- Link of a parallelogram that keeps a robot's load level. It must match an arm of 940 mm between pivots.
- Two parallel 25 mm pins, 940 mm apart, point the same way from flat bosses. Datum: the first boss's face; the second lies 22 mm further out.
- Each pin carries two sealed 6205-2RS bearings (52 mm outside, 15 mm wide) from 14 to 44 mm off its boss. A spacer fills the first 14 mm: it is 41.4 mm across, with a rim of 45.4 mm from 11.5 to 13 mm off the boss, and only 32 mm in the last millimetre, so that it touches the bearing's inner ring and not its seal.
- A 75 mm cap closes each outer side: spigot 52 mm wide and 11 mm long, three M4 screws on a 63 mm circle.
- Load: 1.4 kN, push or pull, reversing with every move. Knocks from cartons are possible.
- Dusty hall, 300 a year.

Two thick eyes on a slim bar suit a casting, and a sand pattern pays at 300 a year. Ductile iron takes a knock that could crack grey iron.

The eyes are 80 mm across and 52 mm wide, 3 mm clear of their bosses. Both bearing seats, 52 H7, open to the same side, so one clamping bores the pair and fixes the 940 mm. An 11 mm lip stops the bearings, and a step in it keeps the spacer from falling out before the pin is in.

The bar is 28 × 42 mm and lies midway between the eyes, 11 mm off each bearing pair's centre. Pull and that offset together give under 5 MPa. The bar's edges are rounded by 7 mm, the sides have 1° of draft, and the eyes carry 3 mm for facing.

The model, in CadQuery:

```python
"""Rear rod.

x runs from the first pin to the second, and +Y out along the pins; the first boss's face lies at y = 229.
"""

import math
import cadquery as cq

LOWER_ARM = 940
STOCK = 3  # left on cast faces for machining
DRAFT = 1
BLEND = 6
LEAD_IN = 0.8
EDGE_BREAK, CHAMFER_TIP = 0.5, 2  # on cut edges that a hand meets; how deep the chamfer mill's point runs
PITCH = {3: 0.5, 4: 0.7, 5: 0.8, 6: 1, 8: 1.25, 10: 1.5, 12: 1.75, 16: 2, 20: 2.5}
CORE = {3: 2.5, 4: 3.3, 5: 4.2, 6: 5, 8: 6.8, 10: 8.5, 12: 10.2, 16: 14, 20: 17.5}


def turned(profile, place, angle=360):
    """A body of revolution about the pin's direction from its section (r, y)."""
    return cq.Workplane("XY", origin=place).polyline(profile).close().revolve(angle, (0, 0, 0), (0, 1, 0))


PIVOT_D = 52
EYE_R, EYE_GAP, EYE_W, EYE_LIP = 40, 3, 52, 11
CAP_CIRCLE = 63
BEARING_AT = EYE_GAP + EYE_LIP
LIP_BORE, LIP_STEP = 42, (46, 3)  # the lip centres the spacer, and its step keeps it in

REAR_ROD_EYES = [(0, 229), (LOWER_ARM, 251)]
REAR_ROD_Y = 269
ROD_W = 28
ROD_H = 42
NECK_ANGLE = 45  # where the bar's fillet runs into an eye's face, the rim stays whole this far each way


def drafted_radius(y):
    """An eye's radius at y: the draft narrows it from the parting."""
    return EYE_R - abs(y - REAR_ROD_Y) * math.tan(math.radians(DRAFT))


def eye_shape(x, y):
    low, high = y + EYE_GAP - STOCK, y + EYE_GAP + EYE_W + STOCK
    section = [(0, low), (drafted_radius(low), low), (EYE_R, REAR_ROD_Y), (drafted_radius(high), high), (0, high)]
    return turned(section, (x, 0, 0))


def rod_shape(eyes, y):
    length, h = LOWER_ARM, ROD_H / 2
    slope = math.atan2(28 - h, 65)
    back = 200 * math.tan(slope / 2)
    u, v = back * math.cos(slope), back * math.sin(slope)
    half = (
        cq.Workplane("XZ", origin=(0, y, 0))
        .moveTo(10, -28)
        .lineTo(75 - u, -h - v)
        .tangentArcPoint((75 + back, -h), relative=False)
        .lineTo(length - 75 - back, -h)
        .tangentArcPoint((length - 75 + u, -h - v), relative=False)
        .lineTo(length - 10, -28)
        .lineTo(length - 10, 28)
        .lineTo(length - 75 + u, h + v)
        .tangentArcPoint((length - 75 - back, h), relative=False)
        .lineTo(75 + back, h)
        .tangentArcPoint((75 - u, h + v), relative=False)
        .lineTo(10, 28)
        .close()
        .extrude(ROD_W / 2, taper=DRAFT)
    )
    rod = half.union(half.mirror("XZ", (0, y, 0)))
    long_edges = cq.selectors.BoxSelector((15, y - ROD_W, -50), (length - 15, y + ROD_W, 50))
    rod = rod.faces("<Y or >Y").edges(long_edges).fillet(7)
    for eye in eyes:
        rod = rod.union(eye_shape(*eye))

    # the pattern's fillet where the bar meets the eyes
    low, high = y - ROD_W / 2 - 0.1, y + ROD_W / 2 + 0.1
    first_neck = cq.selectors.BoxSelector((25, low, -35), (EYE_R + 1, high, 35))
    second_neck = cq.selectors.BoxSelector((length - EYE_R - 1, low, -35), (length - 25, high, 35))
    return rod.edges(first_neck + second_neck).fillet(BLEND)


def eye_cuts(part, x, y):
    """A rod's eye: both faces, the bearing seat with its lip, the cap's holes."""
    inner, outer = y + EYE_GAP, y + EYE_GAP + EYE_W
    part = part.cut(cq.Workplane("XZ", origin=(x, outer, 0)).circle(EYE_R + 2).extrude(-STOCK - 1))
    part = part.cut(cq.Workplane("XZ", origin=(x, inner, 0)).circle(EYE_R + 2).extrude(STOCK + 1))

    r, lip, step = PIVOT_D / 2, LIP_BORE / 2, LIP_STEP[0] / 2
    face = EYE_GAP + EYE_W
    bore = [
        (0, EYE_GAP - 1),
        (lip, EYE_GAP - 1),
        (lip, BEARING_AT - LIP_STEP[1]),
        (step, BEARING_AT - LIP_STEP[1]),
        (step, BEARING_AT),
        (r, BEARING_AT),
        (r, face - LEAD_IN),
        (r + LEAD_IN, face),
        (r + LEAD_IN, face + 1),
        (0, face + 1),
    ]
    part = part.cut(turned(bore, (x, y, 0)))

    d, depth = 4, 10
    core = CORE[d] / 2
    drilled = depth + 3 * PITCH[d]
    tap = [
        (0, -drilled - core * math.tan(math.radians(20))),
        (core, -drilled),
        (core, -depth),
        (d / 2, -depth),
        (d / 2, 1),
        (0, 1),
    ]
    for angle in (90, 210, 330):
        a = math.radians(angle)
        spot = (x + CAP_CIRCLE / 2 * math.cos(a), outer, -CAP_CIRCLE / 2 * math.sin(a))
        part = part.cut(turned(tap, spot))
    return part


def broken_rim(part, x, y, side, neck):
    """The broken rim of a faced boss; side is the way the face looks along y."""
    r = drafted_radius(y)
    gap = NECK_ANGLE if abs(y - REAR_ROD_Y) < ROD_W / 2 + BLEND else 0
    vee = [
        (r - EDGE_BREAK - 1, side),
        (r + CHAMFER_TIP - EDGE_BREAK, -CHAMFER_TIP * side),
        (r + 2 * CHAMFER_TIP - EDGE_BREAK + 1, side),
    ]
    tool = turned(vee, (x, y, 0), 360 - 2 * gap)
    return part.cut(tool.rotate((x, 0, 0), (x, 1, 0), neck + gap))


part = rod_shape(REAR_ROD_EYES, REAR_ROD_Y)
for x, y in REAR_ROD_EYES:
    part = eye_cuts(part, x, y)
for (x, y), neck in zip(REAR_ROD_EYES, (0, 180)):
    part = broken_rim(part, x, y + EYE_GAP, -1, neck)
    part = broken_rim(part, x, y + EYE_GAP + EYE_W, 1, neck)

result = part
```
